Twenty wheels a year guide the rubber belts at the noses of a robot's tracks. Each must carry the inside of a 25.6 mm wide belt at 10 mm from the axle's centre line, while a middle row of drive cogs, 12 mm wide and 1.4 mm high, passes without touching. The fixed axle has a shoulder 8 mm across and 12 mm long at its middle, with a 6 x 13 x 5 ball bearing against each end of it, and the track's side plates stand 14 mm to either side of the middle; at a jam the belt pulls across the axle with about 290 N, in water and grit.

With a bearing against each end of a 12 mm shoulder, the outer faces of the bearings are 22 mm apart, and the wheel takes that width. It is turned from 6061-T6 bar to 20 mm diameter: outside, groove and one bearing seat in the first holding, the second seat after turning it round.

A groove 13 mm wide and 1.7 mm deep lets the cogs pass with 0.5 mm at each side and 0.3 mm under them. The belt then rides on two lands of 4.5 mm, right over the bearings, so the 290 N goes straight down with about 145 N to each. The rim there is 3.5 mm thick, and 1.8 mm where the groove's edge overlaps the seats.

The seats are bored to 12.99 mm, so the bearings' outer rings are pressed in and turn with the wheel. Between them a 10.5 mm bore clears the axle's shoulder and leaves a step of 1.25 mm for each outer ring.

The part in FreeCAD (millimetres):

```python
"""Idler wheel."""

import FreeCAD as App
import Part
from FreeCAD import Vector

LEAD_IN = 0.3
IDLERS = ((10.5, 10.5), (20.4, -10.5))
SPROCKET_R = 20.5
COG_R = 1.4
COG_W = 12
IDLER_R = SPROCKET_R - IDLERS[0][1]
IDLER_W = 22
BEARING = (6, 13, 5)
BEARING_SEAT = BEARING[1] - 0.01
SIDES = (-1, 1)


def polygon(points):
    return Part.Face(Part.makePolygon(points + points[:1]))


def spun(*profile):
    """The solid that a profile of (diameter, z) sweeps about Z."""
    face = polygon([Vector(d / 2, 0, z) for d, z in profile])
    return face.revolve(Vector(0, 0, 0), Vector(0, 0, 1), 360)


def stepped(*steps, lead=LEAD_IN, bore=0):
    """A turned shaft from its steps (diameter, from, to), chamfered at both ends; a gap between two steps is a cone."""
    profile = list(dict.fromkeys((d, z) for d, z0, z1 in steps for z in (z0, z1)))
    (d0, z0), (d1, z1) = profile[0], profile[-1]
    return spun((bore, z0), (d0 - 2 * lead, z0), (d0, z0 + lead), *profile[1:-1], (d1, z1 - lead), (d1 - 2 * lead, z1), (bore, z1))


def holes(places, way, *steps, lead=0, point=False):
    """Holes that go in along a way: steps of (diameter, depth), with a lead-in and a drill's point if asked."""
    profile, top = [(0, 0), (steps[0][0] + 2 * lead, 0)], lead
    for d, depth in steps:
        profile += [(d, top), (d, depth)]
        top = depth
    profile.append((0, top + point * 0.3 * steps[-1][0]))
    tool = spun(*dict.fromkeys(profile))
    turn = App.Rotation(Vector(0, 0, 1), Vector(*way))
    return [tool.transformed(App.Placement(Vector(*place), turn).toMatrix()) for place in places]


half, groove = IDLER_W / 2, COG_W / 2 + 0.5
# the groove lets the belt's cogs pass
wheel = stepped((2 * IDLER_R, -half, -groove), (2 * (IDLER_R - COG_R - 0.3), -groove, groove), (2 * IDLER_R, groove, half), bore=BEARING[1] - 2.5)
for way in SIDES:
    wheel = wheel.cut(holes([(0, 0, way * half)], (0, 0, -way), (BEARING_SEAT, BEARING[2]), lead=LEAD_IN))

result = wheel
Part.show(result)
```
